Both ends of a sprayer's battery box are closed by this part, so 50 are needed a year. The box is a folded 3 mm steel tray, bolted to the frame by its inner wall. Seen from the end, with the datum at the inner wall's face and the floor's underside, it is 390 mm wide and 337 high, with 6 mm outside bends at the floor. The 21 kg battery fills the space from 32 to 208 mm out and up to 193 high. Bundles of leads up to 45 mm thick leave at both ends through rubber grommets for a 56 mm hole. A battery switch with a 22 mm neck, 46 mm deep behind the wall and with a 72 mm long handle, must be turned from outside at the rear end. The front end stands about 320 mm behind a front tyre, which throws mud and water at it.

The end closes the tray and stiffens its overhang from the frame, so it is a flat 3 mm S235 plate, the tray's own thickness, which welds evenly. Its outline is the tray's outside, with 6 mm radii at the two lower corners.

The 56 mm lead hole lies 100 mm out and 270 up. Its lower edge is then 49 mm above the battery, so the leads pass over it. The switch's 22.5 mm hole is 310 mm out and 160 up, where the space beside the battery takes its depth and the handle swings clear of the outer edge.

One drawing serves both ends, which saves a second kind of plate; on the front end, which has no switch, that hole would let in the tyre's mud and water, so a bought blanking plug for a 22.5 mm hole, with a seal under its head and a nut behind the plate, shuts it. The leads lie loose in their grommets, so at the front end the gaps round and between them are filled with sealing putty once they are laid; the battery's gas still leaves past the leads at the rear end. Plug and putty go on the box's assembly list, with one plug a box and so 25 a year.

The model, in OpenSCAD:

```openscad
// Battery end, drawn where it sits on the machine: x points outward and z up.
//
// The inner wall's face lies at x = 370, and the floor's underside at z = 400.

$fn = 96;

RAIL_W = 80;
RAIL_X = 330;
RAIL_OUT = RAIL_X + RAIL_W / 2;
STOP_HOLE = 22.5;
BOX_GROMMET = 56;
BOX_T = 3;
SMALL_X = 760;
SMALL_Z = [400, 740];
ISOLATOR_AT = [680, 560];
LEAD_HOLE_AT = [470, 670];

module holes(points, d) {
    for (p = points)
        translate(p) circle(d = d);
}

// A rectangle from corner a to corner b, its two lower corners rounded by r.
module outline(a, b, r) {
    hull() {
        for (x = [a[0] + r, b[0] - r])
            translate([x, a[1] + r]) circle(r);
        translate([a[0], a[1] + r])
            square([b[0] - a[0], b[1] - a[1] - r]);
    }
}

rotate([90, 0, 0])
    linear_extrude(BOX_T, center = true)
        difference() {
            outline([RAIL_OUT, SMALL_Z[0]], [SMALL_X, SMALL_Z[1] - BOX_T], 2 * BOX_T);
            holes([ISOLATOR_AT], STOP_HOLE);  // on the front end a sealed blanking plug shuts it
            holes([LEAD_HOLE_AT], BOX_GROMMET);
        }
```
